Plates and reservoirs with the SBS footprint, 127.76 × 85.48 mm with a flange 2.41 mm high, must always stand in the same spot on a pipetting machine's deck, and lift out easily by hand or gripper. Taking the middle of the floor on which the ware stands as datum, the deck's spill basin lies 9 mm below, with blind M3 holes 50 mm to the left and right; the next place is 150 mm to the side, the one behind 120 mm away, and a bin's wall stands 73 mm to the left. Two leaf springs, fixed to the outside by M3 screws 5.5 mm below the datum, push the ware into the front right corner: one at the middle of the left end, one at the back, 36 mm right of the middle. They are 0.3 mm thick and up to 8 mm wide, and their free ends dip 1.3 mm below the datum. Ware weighs up to 10 N, spills and 70% ethanol are usual, and three places on each of 300 machines make 900 a year.

The nest locates the ware by its flange. It is milled from aluminium 6061 and anodised against spills and ethanol.

The recess measures 128.4 × 86.2 mm, so ware drops in with 0.64 and 0.72 mm of play, which the springs take up towards one corner. Its rim is 3 mm high, a little more than the flange. A 0.8 mm bevel leads the ware in and leaves 2.2 mm of upright wall.

A cutter can't leave square inner corners, so each has a 6.5 mm round relief, and the ware touches straight walls only. Gaps 40 mm wide at the front and back let fingers or a gripper reach it.

Below the ware the plate is 9 mm thick, which gives the springs' screws solid metal at the sides. Slots 10 mm wide let the springs through the rim.

Outside it is 140 × 98 mm. That leaves 10 mm to the next nest and 3 mm to the bin, for the spring and its screw head. Two countersunk screws go in from above, so the basin needs no through holes, and the ware stands flat over their heads.

The part in FreeCAD (millimetres):

```python
"""Low nest."""

import FreeCAD as App
import Part
from FreeCAD import Vector

X, Y, Z = Vector(1, 0, 0), Vector(0, 1, 0), Vector(0, 0, 1)


def about(middle, pitch):
    return middle - pitch / 2, middle + pitch / 2


PITCH = {3: 0.5, 4: 0.7, 5: 0.8, 6: 1, 8: 1}  # for M8 the fine pitch
CLEAR = {3: 3.4, 4: 4.5, 5: 5.5, 6: 6.6, 8: 9}
COUNTERBORE = {3: 6.5, 4: 7.5, 5: 10, 6: 11}
STRIP = 0.3
NEST, NEST_RECESS, NEST_RIM, LEAD_IN = (140, 98), (128.4, 86.2), 3, 0.8  # SBS nest
NEST_RELIEF, NEST_RELIEFS = COUNTERBORE[3], [about(0, size - 3) for size in NEST_RECESS]
GRIPPER_GAP = 40
NEST_HIGH = 12
NEST_HOLES = [Vector(x, 0, 0) for x in about(0, 100)]
CLIP_WIDE = 8
CLIP_SCREW = -5.5
CLIPS = {"End": (Vector(-NEST[0] / 2, 0, 0), X), "Back": (Vector(36, NEST[1] / 2, 0), -Y)}
CLIP_ROOMS = [(*about(origin.x, wide), *about(origin.y, deep), -2, NEST_RIM)
              for (origin, way), wide, deep in zip(CLIPS.values(), (18, CLIP_WIDE + 2), (CLIP_WIDE + 2, 18))]
# Screws: diameter, length, where the shanks point, where the heads bear
NEST_SCREWS = (3, 14, -Z, NEST_HOLES)
CLIP_SCREWS = [(3, 6, way, [origin - way * STRIP + Z * CLIP_SCREW]) for origin, way in CLIPS.values()]


def solid(left, right, front, back, bottom, top, radius=0):
    """A block, with its upright edges rounded if a radius is given."""
    block = Part.makeBox(right - left, back - front, top - bottom, Vector(left, front, bottom))
    if radius:
        middle = (bottom + top) / 2
        upright = [e for e in block.Edges if abs(e.CenterOfMass.z - middle) < 0.01]
        block = block.makeFillet(radius, upright)
    return block


def drill(points, way, d, depth):
    return [Part.makeCylinder(d / 2, depth, point, way) for point in points]


def cleared(d, length, way, points):
    """Clearance holes, with their countersinks."""
    sinks = [Part.makeCone(1.12 * d, d / 2, 0.62 * d, point, way) for point in points]
    return drill(points, way, CLEAR[d], length) + sinks


def tapped(d, length, way, points):
    """Threads go 1.5 pitches past the screws' tips and their core holes as far again."""
    pitch = PITCH[d]
    return drill(points, way, d, length + 1.5 * pitch) + drill(points, way, d - pitch, length + 3 * pitch)


def nest():
    """An SBS nest; the origin is the middle of its floor."""
    plate = solid(*about(0, NEST[0]), *about(0, NEST[1]), NEST_RIM - NEST_HIGH, NEST_RIM, 2)
    plate = plate.cut(solid(*about(0, NEST_RECESS[0]), *about(0, NEST_RECESS[1]), 0, NEST_RIM))
    lip = [e for e in plate.Edges
           if e.CenterOfMass.z > NEST_RIM - 0.01
           and abs(e.CenterOfMass.x) < NEST_RECESS[0] / 2 + 0.1
           and abs(e.CenterOfMass.y) < NEST_RECESS[1] / 2 + 0.1]
    plate = plate.makeChamfer(LEAD_IN, lip)

    reliefs = [Vector(x, y, 0) for x in NEST_RELIEFS[0] for y in NEST_RELIEFS[1]]
    plate = plate.cut(drill(reliefs, Z, NEST_RELIEF, NEST_RIM))
    plate = plate.cut(solid(*about(0, GRIPPER_GAP), *about(0, NEST[1]), 0, NEST_RIM))
    for room, screws in zip(CLIP_ROOMS, CLIP_SCREWS):
        plate = plate.cut(solid(*room, 3))
        plate = plate.cut(tapped(*screws))
    return plate


def make_low_nest():
    return nest().cut(cleared(*NEST_SCREWS)).removeSplitter()


result = make_low_nest()
Part.show(result)
```
